A rod follows a valve's piston out of its air cylinder, works the position switches and shows the valve's state by eye. Distances run from the piston's top face with the valve shut; the rod then moves 14 mm outward.

- Piston: M4 thread, 9.5 mm deep, 23 mm off the cylinder's axis. The rod also keeps the piston from turning.
- Cover: 6.2 mm hole from 14 to 38 mm. An O-ring for a 6 mm shaft sits at 33 to 35 mm and holds 5 bar.
- Cam: 6 mm bore, 8 mm long, centred at 55.5 mm and clamped by a set screw.
- Switch box: end wall from 78.6 to 80.9 mm, with a 4.5 mm sight hole. The tip should be hidden when shut and stand out by at least 10 mm when open.
- It must be possible to tighten the rod with a spanner.
- 500 needed a year.

One rod has to be a smooth seal shaft, a guide and a pointer, so I turn it from 17-4PH stainless and grind it. This steel is hard enough to resist the set screw and the side load from the piston.

The main diameter is 5.95 mm, which suits the O-ring, the cover's hole and the cam alike. The sight hole is smaller, so the last 16 mm is a 3 mm tip behind a short taper. Shut, the tip ends at 80.5 mm, just inside the wall's outer face. Open, it stands out by nearly 14 mm, and the taper stops short of the wall.

Two flats, 5 mm across, lie 2 to 8 mm from the shoulder. At full stroke they reach 22 mm, still 11 mm short of the O-ring, so they never cut it.

The M4 end is 8 mm long, with a relief at its root so that the shoulder pulls up flat on the piston.

CAD program (build123d, mm):

```python
"""Indicator rod. M4 in the piston; the tip stands out of the box when the valve is open."""

from build123d import *

CYLINDER_AT = 153
STROKE = 14
SLIP = 0.05
CYLINDER_L = 76
BOSS_PROUD = 2
BASE_T = 19
SPARE_TRAVEL = 3
PISTON_T = 18
ROD_D = 6
ROD_THREAD = 8
ROD_FLATS = (5, 2, 8)
ROD_TIP = STROKE + 2
ROD_TAPER = 3
ROD_TIP_D = 3
BOX_L = 43
PISTON_AT = CYLINDER_AT + BASE_T + SPARE_TRAVEL
ROD_AT = PISTON_AT + PISTON_T
DECK_AT = CYLINDER_AT + CYLINDER_L + BOSS_PROUD
ROD_L = DECK_AT + BOX_L - 0.5 - ROD_AT
CUT = Mode.SUBTRACT


def turn(*corners, mode=Mode.ADD):
    """Revolves an outline of (diameter, z) corners about Z."""
    with BuildSketch(Plane.XZ) as half:
        Polygon(*[(d / 2, z) for d, z in corners], align=None)
    revolve(half.sketch, Axis.Z, mode=mode)


def groove(face_d, root_d, start, width):
    turn((face_d, start), (root_d, start), (root_d, start + width), (face_d, start + width), mode=CUT)


def block(xs, ys, zs, corner=0, mode=Mode.ADD, taper=0):
    """A block between two values of x, y and z, its upright corners rounded."""
    with BuildSketch(Plane.XY.offset(zs[0])) as plan:
        with Locations((sum(xs) / 2, sum(ys) / 2)):
            Rectangle(abs(xs[1] - xs[0]), abs(ys[1] - ys[0]))
        if corner:
            fillet(plan.vertices(), corner)
    extrude(plan.sketch, zs[1] - zs[0], mode=mode, taper=taper)


def spanner_flats(across, start, end):
    for side in (-1, 1):
        block((-across, across), (side * across / 2, side * across), (start, end), mode=CUT)


def rims(piece, *corners):
    """The round edges about Z at these (diameter, z) corners."""
    return [e for e in piece.edges().filter_by(GeomType.CIRCLE) for d, z in corners
            if abs(2 * e.radius - d) < 0.11 and (e.arc_center - Vector(0, 0, z)).length < 0.01]


neck = ROD_L - ROD_TIP
with BuildPart() as rod:
    turn((0, -ROD_THREAD), (4, -ROD_THREAD), (4, 0), (ROD_D - SLIP, 0), (ROD_D - SLIP, neck - ROD_TAPER), (ROD_TIP_D, neck),
         (ROD_TIP_D, ROD_L), (0, ROD_L))
    chamfer(rims(rod, (4, -ROD_THREAD), (ROD_TIP_D, ROD_L)), 0.5)
    groove(4, 3, -1.6, 1.6)
    spanner_flats(*ROD_FLATS)

result = rod.part
```
